Under the starboard wing of a small aircraft runs a boom, a metal tube 25 mm across, and this part streamlines the place where the two meet. Stations run aft from the nose, heights from the tube's axis; the wing's chord plane is 27 mm up and its trailing edge at station 785. The wing's section is NACA 2412, thickened to 2.6 mm at the trailing edge; its chord is 278.5 mm over the boom and shrinks by 10.8 mm for each 100 mm outboard. Neighbouring fairings join at station 475, 35 mm wide and 42 high, and at 840, 35 wide and 40 high. Two metal lugs, 12 mm thick, connect tube and wing at stations 561 and 708. Their feet reach 18 mm down, and each takes an M3 screw from below. A power plug of 28 × 9 mm faces up to the wing at station 652, 18 mm inboard. One 6 mm cable leaves forward under the tube, another aft above it. The lugs carry the boom's loads, so only air and handling act here. Sixty a year.

With the lugs taking the load, this can be a thin shell, but it has to hold a plug and line up with parts on every side. Sintered PA12 gives a 1.2 mm skin with all inner features in one piece, and no tool for 60 a year.

The body swells from 35 to 50 mm in width to cover lugs and plug, then narrows again towards its rear end. Its top is cut to the wing's underside with 0.3 mm to spare.

A 3 mm bulkhead at each end has a 25.4 mm bore for the tube, so the shell centres itself when glued. Each also has a 7.6 mm cable hole, low in front and high behind. Inside, two beds meet the feet of the lugs, with 6.4 mm holes through which the M3 screws pass, heads included. A shelf carries the plug.

The model, in CadQuery:

```python
"""Starboard pylon."""

import math
import cadquery as cq

LOWER = -1
BOND = 0.1  # glue line
WING_Z = 335
TRAILING_Y = 785
ROOT_CHORD = 335
TAPER = 0.108
WING_FOIL = (0.12, 0.02)  # thickness, camber
EDGE = 1.3
BOLT_Y = (561, 708)
BOOM_X, BOOM_Z, FAIRING_WALL = 523, 308, 1.2
SPINE_D = 25
SPINE_FROM = 160
SPINE_TO = 1215
PYLON_FROM, PYLON_TO = 475, 840
PYLON_ROWS = [
    (PYLON_FROM, 17.5, 21, 21, 2.3), (500, 22, 26, 23, 2.8), (530, 25, 32, 24, 3.4), (700, 25, 34, 22, 3.6),
    (760, 22, 31, 19, 3), (795, 19, 27, 17, 2.5), (PYLON_TO, 17.5, 24, 16, 2.3)]
RING_FOOT = 18
PLUG_X = -18
PLUG_Y = 652


def between(rows, at):
    """The row at a station, on curves that pass through the given rows and never overshoot them."""
    steps = [b[0] - a[0] for a, b in zip(rows, rows[1:])]
    rates = [[(v - u) / h for u, v in zip(a, b)] for a, b, h in zip(rows, rows[1:], steps)]
    slopes = [rates[0], *([2 * p * q / (p + q) if p * q > 0 else 0 for p, q in zip(a, b)] for a, b in zip(rates, rates[1:])), rates[-1]]
    k = min(max(sum(r[0] <= at for r in rows) - 1, 0), len(steps) - 1)
    t, h = (at - rows[k][0]) / steps[k], steps[k]
    return [(1 + 2 * t) * (1 - t) ** 2 * a + t * (1 - t) ** 2 * h * p + t * t * (3 - 2 * t) * b + t * t * (t - 1) * h * q
            for a, b, p, q in zip(rows[k], rows[k + 1], slopes[k], slopes[k + 1])]


def spline(points, closed=False):
    return cq.Edge.makeSpline(points, periodic=closed, parameters=list(range(len(points) + closed)))


def lines(*points):
    return [cq.Edge.makeLine(a, b) for a, b in zip(points, points[1:])]


def block(x0, x1, y0, y1, z0, z1):
    return cq.Workplane("XY", origin=(x0, y0, z0)).box(x1 - x0, y1 - y0, z1 - z0, centered=False)


def polar(r, degrees):
    return r * math.cos(math.radians(degrees)), r * math.sin(math.radians(degrees))


def foil_point(t, chord, foil, side, inset=0):
    """Chord station and height of a NACA four-digit section at t squared of its chord, or of a line inset from it."""
    if inset:
        (y0, z0), (y1, z1) = (foil_point(v, chord, foil, side) for v in (max(t - 0.001, 0), t + 0.001))
        (y, z), step = foil_point(t, chord, foil, side), math.hypot(y1 - y0, z1 - z0)
        return y + side * inset * (z1 - z0) / step, z - side * inset * (y1 - y0) / step
    u, (thick, camber) = t * t, foil
    mean = camber * ((0.8 * u - u * u) / 0.16 if u < 0.4 else (0.2 + 0.8 * u - u * u) / 0.36)
    half = 5 * thick * (0.2969 * t - 0.126 * u - 0.3516 * u ** 2 + 0.2843 * u ** 3 - 0.1036 * u ** 4)
    return u * chord, chord * (mean + side * half) + side * EDGE * u


def foil_half(x, nose, chord, foil, side, inset, sink):
    """Half a section at span station x, closed sink beyond its chord line."""
    curve = [foil_point(k / 18, chord, foil, side, inset) for k in range(19)]
    curve = [(max(y, inset + 0.5 * chord * (k / 18) ** 2), side * max(side * z, 0.3 + 0.005 * k)) for k, (y, z) in enumerate(curve)]
    curve[0], curve[-1] = (inset, 0), (chord - max(inset, 0.6), curve[-1][1])
    curve = [cq.Vector(x, nose + y, z) for y, z in curve]
    foot = [cq.Vector(x, nose + y, -side * sink) for y in (chord - inset, inset)]
    return cq.Wire.assembleEdges([spline(curve), *lines(curve[-1], *foot, curve[0])])


def chord_at(x):
    return ROOT_CHORD - TAPER * abs(x)


def wing_half(side, stations, inset, sink):
    sections = [foil_half(x, TRAILING_Y - chord_at(x), chord_at(x), WING_FOIL, side, inset, sink) for x in stations]
    return cq.Workplane(obj=cq.Solid.makeLoft(sections, True))


def boom_body(rows, wall=0):
    """A length of boom fairing, or the room inside it."""
    first, last = rows[0][0], rows[-1][0]
    sections = []
    for k in range(22):
        y = first + (last - first) * k / 21
        (_, half, top, bottom, n), ahead = between(rows, y), between(rows, y + 1)
        half, top, bottom = (v - wall * math.hypot(1, w - v) for v, w in zip((half, top, bottom), ahead[1:]))
        ring = []
        for i in range(24):
            c, s = polar(1, 15 * i - 90)
            r = (abs(c) ** n + abs(s) ** n) ** (-1 / n)
            c, s = c * r, s * r
            ring.append(cq.Vector(half * c, y, (top + bottom) / 2 * s + (top - bottom) / 2 * s * s))
        sections.append(cq.Wire.assembleEdges([spline(ring, closed=True)]))
    return cq.Workplane(obj=cq.Solid.makeLoft(sections))


def edge_room(x0, x1):
    """Room for the wing's trailing edge."""
    return block(x0, x1, TRAILING_Y - 3, TRAILING_Y + 0.6, -EDGE - 0.6, EDGE + 0.6)


BULKHEAD_BORE = SPINE_D + 0.4
RING_LEAD = 0.7
BOOM_WAYS = ((0, -16.4), (0, 16.4))  # the front and the rear cable, under and over the spine


def spine_way(*bulkheads):
    """The spine's bore through a fairing, with a lead-in at each bulkhead's outer face."""
    r = BULKHEAD_BORE / 2
    mouths = [p for y in bulkheads for p in ((r, y - RING_LEAD), (r + RING_LEAD, y), (r, y + RING_LEAD))]
    return (
        cq.Workplane("XY")
        .polyline([(0, SPINE_FROM - 1), (r, SPINE_FROM - 1), *mouths, (r, SPINE_TO + 2), (0, SPINE_TO + 2)])
        .close()
        .revolve(360, (0, 0, 0), (0, 1, 0))
    )


def pylon():
    room = boom_body(PYLON_ROWS, FAIRING_WALL)
    for y in (PYLON_FROM, PYLON_TO):
        room = room.cut(block(-50, 50, y - 3, y + 3, -50, 50))
    for y in BOLT_Y:
        room = room.cut(block(-7, 7, y - 9, y + 9, -50, -RING_FOOT - BOND))  # beds of the lugs
    room = room.cut(block(-50, PLUG_X + 4, PLUG_Y - 12, PLUG_Y + 12, 0, 3 - BOND))  # shelf of the plug

    wing = wing_half(LOWER, (BOOM_X - 40, BOOM_X + 40), -0.3, 30)
    fairing = (
        boom_body(PYLON_ROWS)
        .cut(room)
        .cut(wing.translate((-BOOM_X, 0, WING_Z - BOOM_Z)))
        .cut(edge_room(-40, 40).translate((0, 0, WING_Z - BOOM_Z)))
        .cut(spine_way(PYLON_TO))
    )
    for (x, z), y in zip(BOOM_WAYS, (PYLON_FROM, PYLON_TO)):
        fairing = fairing.cut(cq.Workplane("XZ", origin=(x, y + 4, z * 0.96)).circle(7.6 / 2).extrude(8))
    bolts = cq.Workplane("XY", origin=(0, 0, -40)).pushPoints([(0, y) for y in BOLT_Y]).circle(6.4 / 2).extrude(25)
    return fairing.cut(bolts)


result = pylon().mirror("YZ")
```
